Hot gas enters our catalyst reactor as a jet, and must reach all the catalyst evenly. Design the part that spreads it.

The chamber is 318 wide and 627 from front wall to rear wall. Heights count from the underside of your part, which lies level across the whole chamber. A heater tube of 150 bore runs from the rear wall with its axis at +120, and opens 112 from the front wall, half covered by a baffle. The catalyst's upper face is at -51.5, and pull tabs rise to -34.

The flow is 4500 standard litres a minute at 250 °C, about 0.144 m³/s with a density of 0.68 kg/m³. Allow some tens of pascals of loss.

The side walls, 316L and 3 thick, stand under up to 6 kPa of suction and would welcome a prop here. The gas is moist and holds NOx, ammonia and traces of acid. 40 a year.

Left alone, the jet would turn down at the front wall and load the catalyst there. Averaged over the bore it has 0.144 / 0.0177 = 8.1 m/s, with a dynamic pressure of 0.5 × 0.68 × 8.1² = 22 Pa. A perforated plate evens this out if its own loss is at least as large.

But the baffle leaves the jet only half the bore, which doubles its speed to some 16 m/s and raises its dynamic pressure fourfold, to about 90 Pa. 128 holes of 16 would open 0.0257 m², and gas would pass them at 5.6 m/s. With a flow coefficient of 0.6 their loss is 0.5 × 0.68 × (5.6 / 0.6)² = 30 Pa: above those 22, but only a third of what the plate needs.

So I cut 512 holes of 6, in 16 rows of 32. They open 0.0145 m², 7% of the plate, gas passes them at 9.9 m/s, and the loss is 0.5 × 0.68 × (9.9 / 0.6)² = 93 Pa: just above those 90, though it takes up the whole allowance. Finer jets also merge sooner. The spread is still to be tested.

The pitch is 19 both ways. The small jets have 51.5 mm to merge above the catalyst.

The plate is 318 × 627, laser-cut from 2 mm 316L, so that it grows with the walls. Welded to both side walls, it also props them against the suction.

The part in CadQuery (millimetres):

```python
"""Flow plate."""

import cadquery as cq

REACTOR_W = 324
REACTOR_YS = (110, 748)
REACTOR_T = 3
REACTOR_FRONT_T = 8
REACTOR_IN, REACTOR_D = REACTOR_W - 2 * REACTOR_T, REACTOR_YS[1] - REACTOR_YS[0] - REACTOR_FRONT_T
FLOW_HOLE = 6
FLOW_HOLE_PITCH = 19
FLOW_HOLE_ROWS = (16, 32)
CASING_T = 2

result = (
    cq.Workplane("XY", origin=(0, (REACTOR_D - REACTOR_T) / 2, 0))
    .rect(REACTOR_IN, REACTOR_D - REACTOR_T)
    .rarray(FLOW_HOLE_PITCH, FLOW_HOLE_PITCH, *FLOW_HOLE_ROWS)
    .circle(FLOW_HOLE / 2)
    .extrude(CASING_T)
)
```
